- Link between two wishbones and the fixed axle of a hub motor on a robot's rear wheel.
- Datum: the lower pivot's axis, which runs lengthwise. The upper pivot is parallel, 97 above.
- Pivots: forks 22.3 wide with M8 bolts and 22.2 long sleeves. Bushes are 12 × 14 × 9, two per eye, with 1 mm flanges.
- Axle: crosswise, 31.4 up. It has a 16 mm end with two upright flats 12.88 apart. Its 18.8 mm shoulder seats 10 outboard of the datum; the turning hub starts 1.5 further out. A nut clamps with 25 kN from inboard.
- At full droop the lower fork rises to 14.3 above the datum at 10 inboard.
- Loads: 35 N m motor torque; 774 N of wheel load 46 outboard; 180 N sideways at the floor, 120 below the axle.
- Outdoors at times. 400 a year.

The nut's clamp picks the material. The axle's shoulder bears on only 94 mm² around the hole, so 25 kN presses with about 270 MPa. That is where 6061 yields, so the piece is milled from C45 flat and painted black. The eyes' bores and end faces, the axle's hole and the clamped faces around it are masked, because paint there would spoil the fits, take up the 22.2 - 20 - 2 = 0.2 of end play that the bushes' flanges have in the fork, and creep until the nut's clamp is lost.

The axle's hole is 16.1 round with flats 13 apart, drilled and broached, so the flats back up the nut's friction against the motor's torque. Around it the body widens from 20 to 36; at 20 only 3.5 would be left beside each flat. The wheel's loads bend it there with 35 N m, or 35,000 / 1,533 = 23 MPa.

Both eyes are 20 long and 20 across, with 14 mm bores reamed in a jig and 1 mm lead-ins for the bushes. Above the lower eye the body stays 20 wide until the fillet begins at 14.8, just over the fork at full droop. The flat outer face keeps it clear of the hub.

The part in build123d (millimetres):

```python
"""Rear upright. Drawn lying flat: y up from the lower pivot, z along the motor's axle. It is steel, because the axle's shoulder presses on it with 270 MPa."""

import math
from build123d import *

TYRE_D = 240
AXLE_Z = TYRE_D / 2
LEAD, BUSH_LEAD = 0.5, 1  # lead-in chamfer of bores and shaft ends; a wrapped bush needs more for the bend under its flange
LOWER_Z = 115
UPPER_Z = 212
ARM_L = 102
DROOP = 15
EYE_D = 20
EYE_L = 20
EYE_BORE = 14
CORNER_R = 4.5
OUTER_Z = LOWER_Z - ARM_L * math.sin(math.radians(DROOP))
UPRIGHT_H, HUB_RISE = UPPER_Z - LOWER_Z, AXLE_Z - OUTER_Z
AXLE_FLATS = 13
X = Vector(1, 0, 0)
Z = Vector(0, 0, 1)


def outline(points, plane=Plane.XY):
    """A face through (u, v) or (u, v, corner radius) points."""
    face = Face(Wire.make_polygon([Vector(*p[:2]) for p in points]))
    for p in points:
        if len(p) > 2:
            face = face.fillet_2d(p[2], [min(face.vertices(), key=lambda v: math.dist((v.X, v.Y), p[:2]))])
    return plane.from_local_coords(face if face.normal_at().Z > 0 else -face)


def both_sides(half):
    """Points of one half, followed by their mirror images across u = 0."""
    return [*half, *[(-p[0], *p[1:]) for p in reversed(half)]]


def section(profile):
    """The half section (r, z) of a round piece."""
    return outline(profile, Plane.XZ)


def bore(d, length, origin, way, lead=LEAD):
    """A through bore with a lead-in at both ends, as a solid to take away."""
    profile = [(0, 0), (d / 2 + lead, 0), (d / 2, lead), (d / 2, length - lead), (d / 2 + lead, length), (0, length)]
    return Solid.revolve(section(profile), 360, Axis.Z).moved(at(origin, way))


def at(origin, z=Z, x=None):
    return Plane(Vector(origin), x_dir=x, z_dir=z).location


EYE_R = EYE_D / 2
REAR_NECK = 17  # the corner where the upright widens; its fillet begins 2.2 lower, just over the lower wishbone's fork at full droop
REAR_PLAN = both_sides([(EYE_L / 2, -EYE_R), (EYE_L / 2, REAR_NECK, CORNER_R), (18, HUB_RISE - 8, 8), (18, HUB_RISE + 13, 12), (EYE_L / 2, UPRIGHT_H - 24, 20), (EYE_L / 2, UPRIGHT_H + EYE_R)])
AXLE_HOLE = (16.1, AXLE_FLATS)


def axle_hole(play=0):
    """Round with two flats."""
    with BuildSketch() as hole:
        Circle((AXLE_HOLE[0] + play) / 2)
        Rectangle(AXLE_HOLE[1] + play, 2 * AXLE_HOLE[0], mode=Mode.INTERSECT)
    return hole.sketch.face()


with BuildPart() as upright:
    extrude(outline(REAR_PLAN), EYE_R, both=True)
    with BuildSketch(Plane.YZ):
        with Locations((UPRIGHT_H / 2, 0)):
            SlotOverall(UPRIGHT_H + EYE_D, EYE_D)
    extrude(amount=EYE_L, both=True, mode=Mode.INTERSECT)
    add([bore(EYE_BORE, EYE_L, (-EYE_L / 2, y, 0), X, BUSH_LEAD) for y in (0, UPRIGHT_H)], mode=Mode.SUBTRACT)
    extrude(axle_hole().moved(Pos(0, HUB_RISE)), EYE_R, both=True, mode=Mode.SUBTRACT)  # broached for the axle's flats

result = upright.part
```
